Two cable entries of a milling robot are each closed by a flat steel plate, 96 mm square with corners of R10, which four M6 screws at ±38 mm from its centre pull against a cast wall that is not machined there. Behind the plate's centre a nut of 46 mm across flats stands out by 5 mm, and the wall's round opening is 60 mm wide at one entry and 82 mm at the other. Design the piece that seals plate to wall against foam dust and wash-down water; 400 are needed a year.

The seal has to follow a rough casting, so it is soft and thick: NBR sheet of 4 mm, which the screws squeeze to about 3.2 mm. A thin sheet would not fill the hollows of an unmachined face.

The outline repeats the plate, 96 mm square with R10 corners, so nothing sticks out. Four holes of 6.6 mm pass the M6 screws.

The window is 76 mm across. The nut measures about 53 mm over its corners, so it has some 11 mm of room all round. At the small opening the sealing band is 10 mm wide at its narrowest. At the large one the wall itself leaves only 48 − 41 = 7 mm, and that is the place to watch in the water test.

One shape serves both entries. It is laser-cut from sheet, which needs no tool at 400 a year.

The part in CadQuery (millimetres):

```python
"""Gland gasket."""

import cadquery as cq

CLEAR = {3: 3.4, 4: 4.5, 5: 5.5, 6: 6.6, 8: 9, 10: 11, 12: 13.5, 16: 17.5, 20: 22, 24: 25}
GUIDE_SEAL_D = 80
GLAND_PLATE = 96
GLAND_SCREWS = [(x, y) for x in (-38, 38) for y in (-38, 38)]
THICK_GASKET = 4

result = (
    cq.Workplane("XY")
    .rect(GLAND_PLATE, GLAND_PLATE)
    .extrude(THICK_GASKET)
    .edges("|Z")
    .fillet(10)
    .cut(cq.Workplane("XY").circle((GUIDE_SEAL_D - 4) / 2).extrude(THICK_GASKET))
    .cut(cq.Workplane("XY").pushPoints(GLAND_SCREWS).circle(CLEAR[6] / 2).extrude(THICK_GASKET))
)
```
